The lift linkage of a pallet truck turns on a cross bar, and this part holds the bearing at each end of it; we need 600 a year. The bearing is a spherical plain one, 62 mm outside, with an outer ring 22 wide, on a 40 mm journal that ends 13.5 mm inside the frame's outer face. The frame there is a 12 mm plate with a 25 mm block welded inside it, bored through together at 76 mm. The journal comes up into place through a slot in the block, so the part has to go in from outside afterwards. It takes 56 kN, mostly fore and aft, while the bar swings 35°. There is 62 mm of plate below the axis, and 50 mm of room outside it.

Since it must slide in over a journal that is already there, the housing is a flanged sleeve. Its 75.95 mm spigot fits the bore, and the bearing sits at the inner end, in line with the 25 mm block. The 56 kN then pass straight into the block: 41 MPa on the bearing's seat and about 29 MPa on the bore. Near the outer face they would bend the plate.

The 120 mm flange just fits the plate below the axis. It is 12 mm thick and takes four M10 screws on a 98 mm circle, which only keep the housing in place. Behind the bearing a 54 mm bore clears the journal's end.

It is turned from C45 bar. Spigot and seat are cut in one chucking, because any offset between them would put the bar out of line.

The model, in build123d:

```python
"""Bar housing."""

import math
from build123d import *

Z = Vector(0, 0, 1)
CUT = Mode.SUBTRACT
CLEAR = {3: 3.4, 4: 4.5, 5: 5.5, 6: 6.6, 8: 9, 10: 11, 12: 13.5, 16: 17.5}
RUNNING = 0.05
SEAT_62 = 61.98


def sin(degrees):
    return math.sin(math.radians(degrees))


def cos(degrees):
    return math.cos(math.radians(degrees))


def tan(degrees):
    return math.tan(math.radians(degrees))


def ring_of(radius, angles, centre=(0, 0)):
    return [(centre[0] + radius * cos(a), centre[1] + radius * sin(a)) for a in angles]


CORNERS = (45, 135, 225, 315)
FORK_Y = 252.5
FORK_W = 180
FORK_T = 6
PLATE_Y = FORK_Y + FORK_W / 2 - FORK_T  # outer face of the side plates
BAR_HALF = 296
HOUSING_D, HOUSING_FLANGE, HOUSING_T, HOUSING_BOLTS = 76, 120, 12, ring_of(49, CORNERS)


def path(points, closed=False):
    """Lines through (x, y) or (x, y, corner radius)."""
    spots, stops = [Vector(p[0], p[1]) for p in points], []
    for k, here in enumerate(spots):
        if len(points[k]) < 3:
            stops.append((here, None, here))
            continue
        back, ahead = (spots[k - 1] - here).normalized(), (spots[(k + 1) % len(spots)] - here).normalized()
        half, r = back.get_angle(ahead) / 2, points[k][2]
        stops.append((here + back * (r / tan(half)), here + (back + ahead).normalized() * (r / sin(half) - r), here + ahead * (r / tan(half))))
    edges = []
    for k, (start, middle, end) in enumerate(stops):
        if middle is not None:
            edges.append(Edge.make_three_point_arc(start, middle, end))
        if (closed or k + 1 < len(stops)) and (end - stops[(k + 1) % len(stops)][0]).length > 1e-6:
            edges.append(Edge.make_line(end, stops[(k + 1) % len(stops)][0]))
    return Wire(edges)


def outline(points):
    """A face inside corners (x, y) or (x, y, radius)."""
    area = sum(a[0] * b[1] - b[0] * a[1] for a, b in zip(points, [*points[1:], points[0]]))
    return Face(path(points if area > 0 else points[::-1], closed=True))


def spin(profile, place=Location(), mode=Mode.ADD):
    """Revolves a profile of (radius, z) about the z of a place."""
    revolve(place * (Plane.XZ * outline(profile)), Axis(place), mode=mode)


def barrel(point, way, d, length, mode=Mode.ADD):
    add(Solid.make_cylinder(d / 2, length, Plane(origin=point, z_dir=way)), mode=mode)


def drill(point, way, d, depth):
    barrel(point, way, d, depth, CUT)


HOUSING_L, BAR_BEARING_W = PLATE_Y - BAR_HALF - 3, (28, 22)  # the widths of its inner and outer ring

r, bore, floor = HOUSING_D / 2 - RUNNING / 2, SEAT_62 / 2, BAR_BEARING_W[1] + 0.5 - HOUSING_L
with BuildPart() as p:
    spin([(bore + 0.5, -HOUSING_L), (r - 1, -HOUSING_L), (r, 1 - HOUSING_L), (r, 0), (HOUSING_FLANGE / 2, 0), (HOUSING_FLANGE / 2, HOUSING_T), (27, HOUSING_T), (27, floor), (bore, floor),
          (bore, 0.5 - HOUSING_L)])
    for x, y in HOUSING_BOLTS:
        drill((x, y, 0), Z, CLEAR[10], HOUSING_T)

result = p.part
```
